The face of a toy robot is a dark window with a glowing outline and a glowing eye bar, and the window, 100,000 a year, should hide the circuit board behind it and hold the face together. Forward from the board's face, a light guide has a web from 1.5 to 2.7 mm with two 5 mm holes, one 11 mm above the other, and round it a rim with an opening of roughly 34 × 36 mm, flush with the curved face about 10 mm out; its eye bar, 29.3 mm wide and 2.5 mm high at the middle, comes through the window 5.3 mm above the upper hole. Two 2.3 mm tapping screws come from behind on the holes' axes and reach 5.7 mm past the board.

Since the screws arrive from behind, the window itself can be the nut that pulls the face together, and no screw shows in front. It is moulded in smoked polycarbonate, dark enough to hide the board and tough enough for threads.

The window is a shell 1.5 mm thick that follows the face, with about 0.2 mm of gap to the guide's rim and a slot 0.16 mm larger all round than the eye bar.

Two 4.6 mm bosses run back through the web's holes and end on the board, which they clamp. Shoulders on them stand 2.75 mm from the board, just ahead of the web, and keep the guide from coming forward. One pair of screws thus holds window, guide and board.

The shoulders are the ends of four ribs on each boss, 0.8 mm thick at the shell. Full collars would show as two sink marks in the face: from 5.8 mm across at the shoulders they would widen to 5.9 mm at the shell, which puts 2.1 mm of plastic round each hole behind a wall of 1.5 mm. The boss alone has 1.5 mm there, and a groove 0.5 mm deep and 0.8 mm wide round its foot leaves no spot thicker than 1.6 mm. The ribs reach 6.6 mm across, past the groove; at 5.8 mm they would leave only 0.2 mm of the mould's steel between their ends and the groove's edge.

Polycarbonate cracks under lasting hoop stress, so the pilot is 1.96 mm at its mouth, 85% of the screw's diameter. Its draft leaves 1.85 mm, or 81%, at the screw's tip. The holes stop about 1 mm under the outer surface.

The model, in CadQuery:

```python
"""Visor. It looks toward -y, with z up. The board's face is at y = -16.7, and the lower hole is 17 mm above the origin."""

import math
import cadquery as cq

DRAFT = 0.7
SLOPE = math.tan(math.radians(DRAFT))
BIG_D, BIG_BOSS = 2.3, 4.6
Y, Z = cq.Vector(0, 1, 0), cq.Vector(0, 0, 1)


def outline(points, y, grow=0):
    """A closed wire at y through corners (x, z) or (x, z, radius), moved outward by grow."""
    corners = [cq.Vector(p[0], p[1]) for p in points]
    way = math.copysign(1, sum(a.cross(b).z for a, b in zip(corners, corners[1:] + corners[:1])))
    turns = []
    for k, (p, corner) in enumerate(zip(points, corners)):
        come, go = (corner - corners[k - 1]).normalized(), (corners[(k + 1) % len(points)] - corner).normalized()
        corner = corner + (come + go).cross(Z) * (way * grow / (1 + come.dot(go)))
        radius = max(p[2] + grow * math.copysign(1, way * come.cross(go).z), 0.1) if len(p) > 2 else 0
        half = math.acos(come.dot(go)) / 2
        reach = radius * math.tan(half)
        turns.append((corner - come * reach, corner + (go - come).normalized() * (radius / math.cos(half) - radius), corner + go * reach))
    wire = cq.Workplane("XZ", origin=(0, y, 0)).moveTo(turns[0][0].x, turns[0][0].y)
    for k, (start, middle, end) in enumerate(turns):
        if k:
            wire = wire.lineTo(start.x, start.y)
        if start != end:
            wire = wire.threePointArc(middle, end)
    return wire.close().val()


def symmetric(points):
    """An outline from its half at x > 0."""
    return points + [(-p[0], *p[1:]) for p in reversed(points) if p[0]]


def prism(points, tip, root, grow=0, slope=SLOPE):
    """An outline at tip, which widens by its draft toward root."""
    return cq.Solid.makeLoft([outline(points, tip, grow), outline(points, root, grow + slope * abs(root - tip))], True)


def lathe(place, profile):
    """A revolved feature from (radius, y) corners; the first and the last are joined to the axis."""
    return (
        cq.Workplane("XY")
        .polyline([(0, profile[0][1]), *profile, (0, profile[-1][1])])
        .close()
        .revolve(360, (0, 0), (0, 1))
        .rotate((0, 0, 0), (0, 1, 0), 37)
        .translate((place[0], 0, place[1]))
    )


def bore(place, d, mouth, end):
    """A blind hole, d across at its mouth, with a lead-in."""
    way = math.copysign(1, end - mouth)
    return lathe(place, [(d / 2 + 0.35, mouth - 0.1 * way), (d / 2, mouth + 0.25 * way), (d / 2 - 0.75 * SLOPE * abs(end - mouth), end)])


HEAD = [(1, 7.3, -8.3, 7.3, -1, 2), (3.4, 9.8, -17.5, 9.8, -1.7, 2.3), (6, 12.6, -24.3, 12.8, -6, 2.7), (12, 16.2, -26.8, 14.5, -12, 2.5), (22, 19.4, -27.1, 18, -12.2, 2.5),
        (36, 21.3, -27, 25, -12.2, 2.6), (42, 21.3, -26.7, 24.6, -12.2, 2.6), (47.5, 18.9, -24.3, 18, -12.2, 2.5), (51.5, 12, -19.4, 6.5, -12.2, 2.2), (53.5, 3, -14.3, -7.5, -12.2, 2)]


def oval(w, height, n):
    """Control points of half an oval section. Fullness 2 is an ellipse, 6 nearly square. It leans in from the parting, for draft."""
    points = []
    for k in range(17):
        turn, side = k * math.pi / 16, -1 if k < 8 else 1
        out, up = round(abs(math.cos(turn)), 9) ** (2 / n), height * round(math.sin(turn), 9) ** (2 / n)
        points.append((side * (w - 2 * SLOPE * up) * out, up))
    return points


def even(rows, step=2.5):
    """Rows at even steps, on curves that pass through the given ones and never overshoot them."""
    gaps = [math.hypot(b[0] - a[0], max(abs(v - u) for u, v in zip(a[1:4], b[1:4]))) for a, b in zip(rows, rows[1:])]
    rates = [[(v - u) / h for u, v in zip(a, b)] for a, b, h in zip(rows, rows[1:], gaps)]
    slopes = [rates[0], *([2 * p * q / (p + q) if p * q > 0 else 0 for p, q in zip(a, b)] for a, b in zip(rates, rates[1:])), rates[-1]]
    out, count = [], min(max(round(sum(gaps) / step), 14), 36)
    for i in range(count):
        s, k = i * sum(gaps) / (count - 1), 0
        while k < len(gaps) - 1 and s > gaps[k]:
            s, k = s - gaps[k], k + 1
        t, h = s / gaps[k], gaps[k]
        out.append([(1 + 2 * t) * (1 - t) ** 2 * a + t * (1 - t) ** 2 * h * p + t * t * (3 - 2 * t) * b + t * t * (t - 1) * h * q
                    for a, b, p, q in zip(rows[k], rows[k + 1], slopes[k], slopes[k + 1])])
    return out


def inset(net, depth, pull):
    """A net of control points, moved inward along its normals. Its edges stay in the parting, and its end rows stay level."""
    moved = []
    for i, row in enumerate(net):
        below, above, line = net[max(i - 1, 0)], net[min(i + 1, len(net) - 1)], []
        for j, p in enumerate(row):
            along = row[j + 1] - row[j - 1] if 0 < j < len(row) - 1 else pull * (1 if j == 0 else -1)
            normal = along.cross(above[j] - below[j]).normalized()
            if normal.dot(p - (row[0] + row[-1]) * 0.5) < 0:
                normal = normal * -1
            if j in (0, len(row) - 1):
                normal = (normal - pull * normal.dot(pull)).normalized()
            line.append(p - normal * depth)
        level = sum(p.z for p in line) / len(line)
        moved.append([cq.Vector(p.x, p.y, level) for p in line] if i in (0, len(net) - 1) else line)
    return moved


def curve(points):
    """A cubic B-spline with these control points and even knots, drawn through its points at the knots."""
    inner = len(points) - 3
    weights = [(3, 7, 2), *[(2, 8, 2)] * (inner - 3), (2, 7, 3)]
    knots = [p * (a / 12) + q * (b / 12) + r * (c / 12) for (a, b, c), p, q, r in zip(weights, points[1:], points[2:], points[3:])]
    return cq.Edge.makeSpline(
        [points[0], *knots, points[-1]],
        tangents=[(points[1] - points[0]) * (3 * inner), (points[-1] - points[-2]) * (3 * inner)],
        parameters=[k / inner for k in range(inner + 1)],
        scale=False,
    )


def face(w, front, back, widest, n):
    return [(x, widest - y) for x, y in oval(w, widest - front, n)]


def nape(w, front, back, widest, n):
    return [(x, widest + y) for x, y in oval(w, back - widest, 2.2)]


def head_form(depth):
    """A smooth body whose front and back meet at its widest line."""
    nets = [[[cq.Vector(x, y, row[0]) for x, y in section(*row[1:])] for row in even(HEAD)] for section in (face, nape)]
    nets = [inset(net, depth, Y * way) for net, way in zip(nets, (-1, 1))]
    for k in (0, -1):
        nets[1][k] = [cq.Vector(p.x, p.y, nets[0][k][0].z) for p in nets[1][k]]
    return cq.Solid.makeLoft([cq.Wire.assembleEdges([curve(a), curve([a[-1], *b[-2:0:-1], a[0]])]) for a, b in zip(*nets)])


BOARD = 1.2
FACE = symmetric([(0, 47.6, 30), (20.2, 41.2, 8), (17.1, 19, 40), (9.4, 6.2, 9)])
FACE_BAND = 2
EYE = symmetric([(0, 34.6, 40), (14.6, 33.8, 0.4), (14.6, 32.6, 0.4), (0, 32.1, 40)])
FACE_FLOOR, GUIDE_WEB = (-15.5, -14), (-19.4, -18.2)
HEAD_SCREWS, VISOR_PILOT = [(0, 17), (0, 28)], 0.85 * BIG_D  # polycarbonate takes a wider pilot

tip = FACE_FLOOR[0] - BOARD
part = (
    cq.Workplane(obj=head_form(0.1))
    .intersect(cq.Workplane(obj=prism(FACE, GUIDE_WEB[0] - 0.1, -40, -FACE_BAND - 0.2, -SLOPE)))
    .cut(cq.Workplane(obj=head_form(1.6)))
    .cut(cq.Workplane(obj=prism(EYE, -35, -20, 0.1)))
)

# A groove round each boss's foot keeps the face from sinking there
groove_floor = cq.Workplane(obj=head_form(1.1))
for place in HEAD_SCREWS:
    part = part.cut(lathe(place, [(3.2, -24), (3.15, -27)]).intersect(groove_floor))


# Two bosses hold the guide by their ribs, which cross the groove, and the lamp board by their ends
def ribs(z):
    return symmetric([(0.33, z + 3.3), (0.33, z + 0.33), (3.3, z + 0.33), (3.3, z - 0.33), (0.33, z - 0.33), (0.33, z - 3.3)])


boss_floor = cq.Workplane(obj=head_form(0.9))
for place in HEAD_SCREWS:
    boss = (
        lathe(place, [(BIG_BOSS / 2, tip), (BIG_BOSS / 2, GUIDE_WEB[0]), (2.45, -32)])
        .union(cq.Workplane(obj=prism(ribs(place[1]), GUIDE_WEB[0] - 0.05, -30)))
        .intersect(boss_floor)
    )
    part = part.union(boss)
for place in HEAD_SCREWS:
    part = part.cut(bore(place, VISOR_PILOT, tip, -25.8))

result = part
```
